A toy robot guitarist needs a fist, one shape for left and right. It is pushed on a cross-shaped stem that stands out of the wrist's ball: 4.75 mm across, ribs 1.8 mm thick, in any turn about its length. Take the stem's root as datum, 5.1 mm from the ball's centre. The stem is 6.9 mm long from there. The forearm's end behind the ball measures 14.4 x 7.8 mm, and the hand should look as if it belongs to it.

Children pose the arm by the hand, so up to 5 N acts sideways at the fingertips. The hand should stay on in play and still pull off by hand with less than 50 N. The back is what people see; the palm faces away. We make 100,000 a year.

The wrist is 14 mm wide and 7.8 mm high to carry on the forearm's end. From there the back rises by 18 degrees to four knuckles, and the fist is 15.4 mm wide and 15.6 mm long. Three grooves part the fingers, and engraved lines 0.25 mm deep mark the back.

I mould it in ABS. A solid fist would sink on the visible back, so the palm is open and hollow with walls of about 1.1 mm; the side walls thicken to 1.8 mm at the fingers, and the back to 1.7 mm at the knuckles. Two walls hold the stem, which run across the hollow from side to side. A block round the stem would sink the back: over the hole it would be 1.7 mm thick at the wrist and 3.9 mm at its inner end. The walls have their middles 3.5 and 5.8 mm from the wrist's face, so that the inner one ends short of the stem's last 0.6 mm, which is bevelled. Each is 0.7 mm thick at the back, about 60% of the back's own thickness, so that it hardly sinks it. The hole goes through both, and its land lies in the first.

The cross hole runs about 7 mm, through both walls into the hollow, and is turned by 45 degrees, which leaves 1.7 mm of each wall between the hole and the palm; upright it would be 1.5 mm. It slides easily except for a short land in the middle that pinches the stem's tips by 0.03 mm. At the fingertips 5 N gives 78 N mm about the wrist's face. The two walls can take it alone: their middles lie 2.3 mm apart, so the inner one bears 5 x 12.1 / 2.3 = 26 N and the other 21 N. Beside the stem they are 0.6 mm thick; on 0.6 x 4 mm, 26 N is about 11 MPa, and ABS yields at about 40. One slide forms the hole; it passes through the palm's core, and must be drawn before the hand leaves that core.

CAD program (build123d, mm):

```python
"""Hand. A fist along y, with a cross hole in its wrist at the origin. Its engraved back looks to +z and rises to four knuckles; the palm is hollow."""

import math
from functools import cache
from build123d import *

U = 8
THICK = 7.8
LEAD_IN = 5
AXLE, RIB, RIB_ROOT = 4.75, 1.8, 0.4
GRIP, GRIP_LAND = 0.03, 0.8  # a cross hole pinches its axle by so much, at the ribs' tips only, and a straight one over so short a land
CROSS_PLAY = 0.02  # everywhere else it is so much wider than its axle, so that a child can push the axle in and pull it out
PLAY = 0.1  # a small allowance
DRAFT = 1
SEAM_W, SEAM_DEEP = 0.4, 0.25  # engraved lines
HAND_L, HAND_W, HAND_WRIST_W = 15.6, 15.4, 14
HAND_WALL, HAND_SOCKET = 1.1, 7
HAND_RIBS, HAND_RIB = (HAND_SOCKET / 2, 5.8), 0.53  # the middles of the two walls that hold the stem, the first at the hole's land, and their thickness at the palm
HAND_BACK, HAND_SLOPE = 12, 18  # its back, from the wrist to the knuckles
KNUCKLE, KNUCKLE_PITCH, KNUCKLE_AT = (2.4, 2.6, 0.5), 3.5, 13.6  # a knuckle's width, length and height
FINGER_GROOVE, CREASE_SLIT = 0.6, 2.8
HAND_FORK = (5, 7.8), (6.4, 9), (3.4, 6.2), (3.7, 9.5)  # a forked crease in the back: its middle and three ends
HAND_OVAL, HAND_LINES = (1.9, 3.2, 5.6), (2.8, 0.8, 5)  # half axes and place of the oval on the back; the lines beside it
CUT = Mode.SUBTRACT
UP = Align.CENTER, Align.CENTER, Align.MIN
EZ = Vector(0, 0, 1)
ALONG_Y = Rot(-90, 0, 0)


def polar(radius, degrees):
    return radius * math.cos(math.radians(degrees)), radius * math.sin(math.radians(degrees))


@cache
def cross(tips=0.0, flanks=0.0):
    """An axle's section, or a hole's that is so much wider over the ribs' tips and across their flanks."""
    with BuildSketch() as section:
        Rectangle(AXLE + 1, RIB + flanks)
        Rectangle(RIB + flanks, AXLE + 1)
        fillet(section.vertices().sort_by_distance((0, 0))[:4], RIB_ROOT - flanks / 2)
        Circle((AXLE + tips) / 2, mode=Mode.INTERSECT)  # the ribs' tips are round
    return section.sketch


@cache
def cross_flare(length, angle, tips):
    """A cross that opens from a hole's size at z = 0."""
    with BuildPart() as core:
        extrude(cross(tips, CROSS_PLAY), length)
        draft(core.faces().filter_by(Axis.Z, reverse=True), Plane.XY, -angle)
    return core.part


@cache
def socket_core(length, lands):
    """A straight cross along z in which an axle slides, but for a ramped land at each of these heights."""
    tight, rise = (AXLE - GRIP) / 2, GRIP + CROSS_PLAY
    crest, foot = GRIP_LAND / 2, GRIP_LAND / 2 + rise / math.tan(math.radians(LEAD_IN))
    with BuildPart() as core:
        extrude(cross(CROSS_PLAY, CROSS_PLAY), length / 2, both=True)
        with BuildSketch(Plane.XZ):
            with Locations(*[(0, z) for z in lands]):
                Polygon((tight, -crest), (tight + rise, -foot), (tight + rise, foot), (tight, crest), align=None)
        revolve(axis=Axis.Z, mode=CUT)
    return core.part


def cross_socket(place, length=U, mouths=(1, -1), lands=(0,)):
    """A straight cross hole about place, with a lead-in at these ends and a land for each axle."""
    add(place * socket_core(length, lands), mode=CUT)
    for side in mouths:
        add(place * Rot(90 - side * 90, 0, 0) * Pos(0, 0, length / 2 - 1) * cross_flare(1, LEAD_IN, CROSS_PLAY), mode=CUT)


def prism(sketch, start, end, taper=DRAFT, mode=Mode.ADD):
    """A sketch drawn from one height to another, narrowing on the way."""
    extrude(Pos(0, 0, start) * sketch, abs(end - start), dir=(0, 0, 1 if end > start else -1), taper=taper, mode=mode)


def pillars(points, d, start, end, taper=DRAFT, mode=Mode.ADD):
    """Round posts or cored holes, d across at start."""
    small = d / 2 - abs(end - start) * math.tan(math.radians(taper))
    with Locations(*[Location((x, y, start), (0 if end > start else 180, 0, 0)) for x, y in points]):
        if taper:
            Cone(d / 2, small, abs(end - start), align=UP, mode=mode)
        else:
            Cylinder(d / 2, abs(end - start), align=UP, mode=mode)


def patch(x0, x1, y0, y1, corner=0):
    with BuildSketch() as sketch:
        with Locations(((x0 + x1) / 2, (y0 + y1) / 2)):
            RectangleRounded(abs(x1 - x0), abs(y1 - y0), corner) if corner else Rectangle(abs(x1 - x0), abs(y1 - y0))
    return sketch.sketch


def stroke(start, end, width=SEAM_W):
    """An engraved line, in the sketch that is being drawn."""
    with Locations(Location((Vector(start) + Vector(end)) / 2, math.degrees(math.atan2(end[1] - start[1], end[0] - start[0])))):
        SlotCenterToCenter(math.dist(start, end), width)


def hand_side(inset):
    """All that lies so far under the hand's back, seen along x."""
    run, rise = polar(HAND_BACK, HAND_SLOPE)
    with BuildSketch(Plane.YZ) as section:
        Polygon((-1, -U), (HAND_L + 1, -U), (HAND_L + 1, THICK / 2 + rise - inset), (run, THICK / 2 + rise - inset), (-1, THICK / 2 - rise / run - inset), align=None)
    return section.sketch


(run, rise), (width, length, height), palm = polar(HAND_BACK, HAND_SLOPE), KNUCKLE, -THICK / 2
top, back = THICK / 2 + rise, Plane.XY.rotated((HAND_SLOPE, 0, 0)).move(Pos(0, 0, THICK / 2))
with BuildPart() as part:
    with BuildSketch() as plan:
        Polygon((-HAND_WRIST_W / 2, 0), (HAND_WRIST_W / 2, 0), (HAND_W / 2, run), (HAND_W / 2, HAND_L), (-HAND_W / 2, HAND_L), (-HAND_W / 2, run), align=None)
        fillet([corner for corner in plan.vertices() if abs(corner.Y - run) > 1], 0.8)
    prism(plan.sketch, palm, U, 0.6)
    extrude(hand_side(0), HAND_W, both=True, mode=Mode.INTERSECT)
    with BuildPart(mode=CUT) as room:
        prism(patch(HAND_WALL - HAND_WRIST_W / 2, HAND_WRIST_W / 2 - HAND_WALL, HAND_WALL, HAND_L - HAND_WALL), palm, U, 0.6)
        extrude(hand_side(HAND_WALL + PLAY), HAND_W, both=True, mode=Mode.INTERSECT)
        fillet([edge for edge in room.edges() if edge.center().Z > palm + PLAY], HAND_WALL / 2)
        for y in HAND_RIBS:  # thin walls, since a block round the stem would sink the back
            prism(patch(-HAND_W / 2, HAND_W / 2, y - HAND_RIB / 2, y + HAND_RIB / 2), palm, U, -0.6, CUT)
    with BuildSketch(Plane.XY.offset(top)) as knuckles:
        with Locations((0, KNUCKLE_AT)):
            with GridLocations(KNUCKLE_PITCH, 0, 4, 1):
                RectangleRounded(width, length, 0.8)
    extrude(knuckles.sketch, height)
    fillet(part.edges().group_by(Axis.Z)[-1], height - PLAY)
    pillars([(k * KNUCKLE_PITCH, HAND_L + PLAY) for k in (-1, 0, 1)], FINGER_GROOVE, palm, U, -0.6, CUT)
    with BuildSketch(back) as lines:
        (across, along, middle), (beside, first, last) = HAND_OVAL, HAND_LINES
        with Locations((0, middle)):
            Ellipse(across + SEAM_W / 2, along + SEAM_W / 2)
            Ellipse(across - SEAM_W / 2, along - SEAM_W / 2, mode=CUT)
        stroke((-across / 3, middle + along / 2), (across / 3, middle + along / 2))
        stroke((-HAND_W / 2, HAND_BACK - SEAM_W), (HAND_W / 2, HAND_BACK - SEAM_W))
        for side in (1, -1):
            stroke((side * beside, first), (side * beside, last))
            stroke((side * (HAND_W / 2 - CREASE_SLIT), HAND_BACK - SEAM_W), (side * HAND_W / 2, HAND_BACK - SEAM_W), FINGER_GROOVE)
            for x, y in HAND_FORK[1:]:
                stroke((side * HAND_FORK[0][0], HAND_FORK[0][1]), (side * x, y))
    extrude(lines.sketch, SEAM_DEEP, dir=-EZ, mode=CUT)
    cross_socket(Pos(0, HAND_SOCKET / 2, 0) * Rot(0, 45, 0) * ALONG_Y, HAND_SOCKET, mouths=(-1,))

result = part.part
```
